The arm carries a soldering iron and a wire needle out in front of a vertical slide. Its weight rests on the joint while soldering, so it should stay under 150 g.

Positions are from the lift rod's axis, x right and y back; heights from the arm's underside.
- Carriage: a vertical face at x 0, with a groove across it 1 deep, 14.1 high and 40 long, centred on y 0. M4 threads in it at y −13 and 13, at its mid-height, 7 up.
- A 12 mm coupling, with a 10 mm spring under it, moves up and down on the axis, past the arm.
- The iron's holder is a flat plate, 18 wide, laid on top. It needs M4 threads at (−33, −78) and (−19, −78).
- The needle's post, 8 mm in diameter, hangs below at (−15, −57) on an M4 screw from above.
- Load: 10 N upward at the iron's tip, which can be set from (−65, −121.5) to (−40, −121.5).
- 300 a year.

The arm must reach forward and to the left with little mass, and hold the iron square to the slide. It is one piece of 6061, 14 thick, milled flat and anodised; about 105 g.

The 14 mm fits the carriage's groove with 0.1 mm to spare, so the groove keeps it from turning on the face, and the two M4 screws clamp it there. The rear part is a bar 12 wide. In front it widens to 44, to carry both threads for the iron's holder and the 4.5 mm hole for the needle post.

A 14 mm wide half-round channel lets the coupling pass with 1 mm each side. It leaves 4 mm of bar behind it, which is the weakest place. With the arm bearing on the ends of the 40 mm groove, 10 N makes about 510 N mm there. The section modulus is 4 x 14²/6 = 131 mm³, so the bending stress is about 4 MPa. The twist from the load's sideways offset adds about 9 MPa of shear at most.

The model, in FreeCAD:

```python
"""Arm. Its origin lies on the floor of the carriage's groove, 1 mm to the right of the lift rod's axis, level with the arm's underside."""

import FreeCAD as App
import Part
from FreeCAD import Vector

X = Vector(1, 0, 0)
Z = Vector(0, 0, 1)
BOTH = (-1, 1)
CLEAR = {3: 3.4, 4: 4.5, 5: 5.5, 6: 6.6}  # ISO 273 medium


def holes(d, places, way, depth):
    return [(d, Vector(*at), way, depth) for at in places]


SLIDE = Vector(-35, -15, 0)
POST_W = 40
CARRIAGE_Z = 180
ARM_GROOVE = 1
CHANNEL = 14  # through carriage plate and arm, for spring and coupling
ARM_T, ARM_W, ARM_SCREWS = 14, 12, 26
ARM = SLIDE + Vector(ARM_GROOVE, 0, CARRIAGE_Z - ARM_T / 2)
ARM_TOP = ARM.z + ARM_T
ARM_OUTLINE = [(0, POST_W / 2), (-ARM_W, POST_W / 2), (-ARM_W, -47, 15), (-44, -47, 10), (-44, -96, 12), (0, -96, 1)]
IRON = Vector(-85, -136.5, 199)
LINK = Vector(IRON.x, -93, ARM_TOP)
LINK_SCREWS = (17, 31)
NEEDLE_POST = Vector(-50, -72, ARM.z)


def flat(at, z):
    return (at.x, at.y, z)


ARM_HOLES = (holes(CLEAR[4], [(-ARM_W, i * ARM_SCREWS / 2, ARM_T / 2) for i in BOTH], -X, ARM_W)
             + holes(4, [flat(LINK + X * x - ARM, ARM_T) for x in LINK_SCREWS], Z, ARM_T)
             + holes(CLEAR[4], [flat(NEEDLE_POST - ARM, ARM_T)], Z, ARM_T))


def peg(d, at, way, length):
    return Part.makeCylinder(d / 2, length, at, way)


def outline(corners):
    """A face through square corners (x, y), or (x, y, radius) where rounded."""
    points = [Vector(corner[0], corner[1], 0) for corner in corners]
    bends = []
    for i, (x, y, *radius) in enumerate(corners):
        p = points[i]
        if radius:
            r = radius[0]
            u = (points[i - 1] - p).normalize()
            v = (points[(i + 1) % len(points)] - p).normalize()
            middle = p + (u + v) * r - (u + v).normalize() * r
            bends.append((p + u * r, middle, p + v * r))
        else:
            bends.append((p,))
    edges = []
    for i, bend in enumerate(bends):
        if len(bend) == 3:
            edges.append(Part.Arc(*bend).toShape())
        edges.append(Part.LineSegment(bend[-1], bends[(i + 1) % len(bends)][0]).toShape())
    return Part.Face(Part.Wire(edges))


def machine(shape, bores):
    return shape.cut([peg(d, at, -way, depth) for d, at, way, depth in bores])


arm = outline(ARM_OUTLINE).extrude(Z * ARM_T)

# The channel is round on the left and open on the right
channel = peg(CHANNEL, Vector(-ARM_GROOVE, 0, 0), Z, ARM_T).fuse(
    Part.makeBox(CHANNEL, CHANNEL, ARM_T, Vector(-ARM_GROOVE, -CHANNEL / 2, 0)))
arm = arm.cut(channel)
arm = machine(arm, ARM_HOLES)

result = arm.removeSplitter()
Part.show(result)
```
